- Ties a cross tube to a landing leg, so that a spraying drone's two skids can't spread.
- Leg: straight aluminium tube, 22 mm outside, 1.5 mm wall, running right through. The tee is slid along it into place.
- Cross tube: 18 mm outside, 1.5 mm wall, square to the leg. Its end stands 15.1 mm from the leg's axis.
- Both tubes have a 3.3 mm pilot hole for a 4.2 mm tapping screw: the leg's on the side away from the cross tube, level with its axis; the cross tube's 32 mm from the leg's axis, on the side that faces along the leg's front-to-back plane, square to both tubes.
- Load: about 300 N along the cross tube, either way, when one skid catches in a hard landing.
- Mud, stones, sun, pesticide and hosing.
- Two per drone, 40,000 a year.

Two tubes meet at a right angle under a modest load, and 40,000 a year pay for a mould, so this is one piece of PA6-GF30 without welding.

The sleeve round the leg is 48 mm long. Its bore is 22.2 mm in the middle and 22.7 mm at both ends, so two cores can meet in the middle and draw out, and the narrowest part locates the tube. Its wall grows from about 2.5 mm at the ends to 3.6 mm beside the branch.

A slide forms the branch's socket, 29 mm deep. It narrows from 18.7 to 18.1 mm and ends at a shoulder with a 16 mm hole. Pushed inward, the cross tube lands on this shoulder: 300 N on 53 mm² is 6 N/mm². Pulled outward, it hangs on its screw.

Both screw holes are drilled at 4.5 mm, so the thread bites only in the aluminium.

The part in FreeCAD (millimetres):

```python
"""Leg tee."""

import math

import FreeCAD as App
import Part
from FreeCAD import Vector


def tan(angle):
    return math.tan(math.radians(angle))


BRACE_D = 18
BRACE_GAP = 15
TEE_SCREW = 32
BRANCH = Vector(0, -1, 0)  # in the tee: along the brace


def rod(d, start, end, draft=0):
    """Round boss or hole along the branch, d across at the start."""
    length = abs(end - start)
    direction = BRANCH if end > start else -BRANCH
    return Part.makeCone(d / 2, d / 2 - length * tan(draft), length, BRANCH * start, direction)


def turned(middle, end):
    """Two cones about z that meet at z = 0, with radii middle and end."""
    lower = Part.makeCone(end, middle, 24, Vector(0, 0, -24))
    upper = Part.makeCone(middle, end, 24)
    return lower.fuse(upper).removeSplitter()


def tee_bore():
    return turned(11.1, 11.35)


# Screw holes, from inside the bores out through the wall
TEE_BORES = [
    Part.makeCylinder(4.5 / 2, 10, Vector(0, 7.7, 0), Vector(0, 1, 0)),
    Part.makeCylinder(4.5 / 2, 10, Vector(5.25, -TEE_SCREW, 0), Vector(1, 0, 0)),
]

part = turned(14.7, 13.8)
part = part.fuse(rod(25.4, 0, 44, draft=1)).removeSplitter()
part = part.cut(tee_bore())
part = part.cut(rod(BRACE_D - 2, BRACE_GAP, 0, draft=1))
part = part.cut(rod(BRACE_D + 0.7, 44, BRACE_GAP, draft=0.55))
for bore in TEE_BORES:
    part = part.cut(bore)

result = part.removeSplitter()
Part.show(result)
```
